Three equal blocks of buoyancy lie on flat decks inside the upper half of a flooded underwater hull. Each must lift at least 5.5 kg in the sea, down to 200 m (2.0 MPa).

Measured from the deck's top face, its centreline and the block's front end:

- The bay is 264 mm long.
- The hull's axis lies 6 mm below the deck's face; the skin's inner radius is 151.5 mm.
- Hooks on the skin come down on both sides: inner faces 131 mm from the centreline, up to 62 mm high.
- Sensor leads of 8 mm run lengthwise on the deck, centred 102 mm to each side, up to two side by side, 16 mm apart.
- The deck has two M6 threads: 60 mm aft and 40 to starboard, 200 aft and 40 to port.
- The blocks come out for service.

45 are needed a year.

The block should fill its bay. The material is rigid closed-cell PVC foam of 200 kg/m³, a grade that bears 3 MPa. It is sawn and then milled, which needs no mould at 45 a year.

The section is the upper part of a 150 mm circle, 1.5 mm inside the skin, with its sides cut off at 130 mm to pass the hooks. At 260 mm long it holds about 7.8 litres and lifts 7.8 × (1.025 − 0.2) = 6.4 kg.

Two channels, 36 wide and 16 high, run along the base for the leads. Each screw passes an 8 mm hole from a 32 mm well, whose floor is 38 mm above the deck. The well takes a 30 mm washer, which spreads the clamping force on the foam, and a 50 mm screw is long enough. The two screws stand on opposite sides of the centreline, so they hold down both halves; the wide base on the flat deck keeps the block from rocking about the line through them.

The model, in build123d:

```python
"""Foam block. x runs aft from its front end, y to starboard and z up from the hull's axis, so the deck's top face is at z = 6."""

from collections import namedtuple
from build123d import *

HULL_R = 157.5
CLEAT_BACK = 131
FINS = (45, 135, 225, 315)
DECK_THICK = 12
FOAM_FLAT, FOAM_SEAT, FOAM_WELL = 134, 38, 32
UPPER_FOAM = (150, CLEAT_BACK - 1)
FOAM_LENGTH = 260
FOAM_BOLTS = ((60, 40), (200, -40))
CHANNEL_Y, CHANNEL_WIDTH, CHANNEL_DEPTH = 102, 36, 16
DOWN = (Align.CENTER, Align.CENTER, Align.MAX)
FLIP = Rot(180, 0, 0)
Holes = namedtuple("Holes", "kind places d depth head head_depth pitch rise", defaults=(0, 0, 0, 0))


def drilled(places, d, depth):
    return Holes("drill", places, d, depth)


def flat_bottomed(places, d, depth):
    return Holes("flat", places, d, depth)


def cut_holes(holes):
    for h in holes:
        with Locations(*h.places):
            Cylinder(h.d / 2, h.depth, align=DOWN, mode=Mode.SUBTRACT)
            if h.kind == "tap":
                Cylinder((h.d - h.pitch) / 2, h.depth + 2 * h.pitch, align=DOWN, mode=Mode.SUBTRACT)
            if h.kind == "counterbore":
                Cylinder(h.head / 2, h.head_depth, align=DOWN, mode=Mode.SUBTRACT)
            if h.kind == "sink":
                with Locations((0, 0, h.rise)):
                    Cone(h.d / 2 - 0.5, h.head / 2 + h.rise, (h.head - h.d) / 2 + h.rise + 0.5, align=DOWN, mode=Mode.SUBTRACT)


def foam_section(base, size, corner_rails=False):
    """What the skin and its hooks leave free above a height, (y, z)."""
    with BuildSketch() as section:
        Circle(size[0])
        with Locations((0, base)):
            Rectangle(2 * size[1], HULL_R, align=(Align.CENTER, Align.MIN), mode=Mode.INTERSECT)
        if corner_rails:
            Rectangle(2 * FOAM_FLAT, 2 * FOAM_FLAT, rotation=FINS[0], mode=Mode.INTERSECT)
    return section.sketch


def foam_seats(bolts):
    return [Pos(x, y, DECK_THICK / 2 + FOAM_SEAT) for x, y in bolts]


length = FOAM_LENGTH
bolts = FOAM_BOLTS
size = UPPER_FOAM
corner_rails = False

with BuildPart() as block:
    with BuildSketch(Plane.YZ):
        add(foam_section(DECK_THICK / 2, size, corner_rails))
        with Locations((-CHANNEL_Y, DECK_THICK / 2), (CHANNEL_Y, DECK_THICK / 2)):  # the leads run here
            Rectangle(CHANNEL_WIDTH, 2 * CHANNEL_DEPTH, mode=Mode.SUBTRACT)
    extrude(amount=length)
    cut_holes([drilled(foam_seats(bolts), 8, FOAM_SEAT), flat_bottomed([p * FLIP for p in foam_seats(bolts)], FOAM_WELL, size[0])])

result = block.part
```
